A toy-sized walking robot turns each leg about a vertical hip axis, and this plate joins the servo's horn to the leg's two hanging plates. Measured from that axis, the horn lies under the part with a 7 mm hub rising 3.5 mm and two arms fore and aft, with pilot holes for 1.4 mm tapping screws every 2 mm from 4.4 to 16.4 mm; the hanging plates are 20 mm wide and 3 mm thick, centred 21 mm ahead and behind, each with a 4.5 x 3 mm tab at both upper corners and an M3 nut held on its centre line. The body passes 8.5 mm above the part's underside, with screw heads reaching 1.65 mm down from it; the hip servo's gear tower, which reaches up to 9 mm from the axis, comes down to 3.9 mm above that underside. The leg carries 3.7 N, its front plate brings up to 0.18 N m of roll when the ankle servo stalls, and it must not rock on the hub; 6,000 are needed each year, see-through and without moulds.

A flat strip can reach both hanging plates, so I laser-cut it from 3 mm clear acrylic, 20 mm wide and 52 mm long.

The hub hole is drilled to 7.0 mm, a push fit, because any play there would let the leg rock. Two drilled 1.5 mm holes at ±14.4 mm take the tapping screws into the horn's arms, near their ends, where the lever is long.

The tabs enter notches open to the sides, 4.65 mm deep and 3.3 mm wide. Each pair leaves a 10.7 mm neck, and the 3.2 mm screw hole in it leaves 3.75 mm on either side.

The roll load twists the strip, most sharply at the front neck: 180 / (0.28 x 10.7 x 3²) = 6.7 MPa of shear with the screw hole left out; even doubled, that is low for acrylic.

Above the plate 5.5 mm remain under the body, but under the servo's tower only 0.9 mm, and 0.4 mm over the hub. So the plate can't be much thicker, and no screw head may lie within 9 mm of the axis; those of the tapping screws, at 14.4 mm, stay outside. Low M3 heads of 1.65 mm pass those of the body with 2.2 mm to spare.

The part in CadQuery (millimetres):

```python
"""Leg top plate."""

import cadquery as cq

T = 3.0
SLOT_PLAY = 0.3
CORNER_R = 1.0
M3_HOLE = 3.2
TAPPING_HOLE = 1.5
HUB_D = 7.0
HUB_HOLE = HUB_D  # drilled, a push fit with no play: the leg doesn't rock on the hub
HORN_HOLES = [4.4 + 2 * k for k in range(7)]
HIP_SCREW = HORN_HOLES[5]
LEG_W = 20.0
LEG_TAB = 4.5
LEG_Y, LEG_TOP_L = 21.0, 52.0  # middle of each hanging plate; length of the top plate

result = (
    cq.Workplane("XY")
    .box(LEG_W, LEG_TOP_L, T, centered=(True, True, False))
    .edges("|Z")
    .fillet(CORNER_R)
    .faces(">Z")
    .workplane(origin=(0, 0, T))
    .rarray(LEG_W, 2 * LEG_Y, 2, 2)
    .rect(2 * LEG_TAB + SLOT_PLAY, T + SLOT_PLAY)
    .cutThruAll()
    .pushPoints([(0, 0)])
    .hole(HUB_HOLE)
    .pushPoints([(0, -LEG_Y), (0, LEG_Y)])
    .hole(M3_HOLE)
    .pushPoints([(0, -HIP_SCREW), (0, HIP_SCREW)])
    .hole(TAPPING_HOLE)
)
```
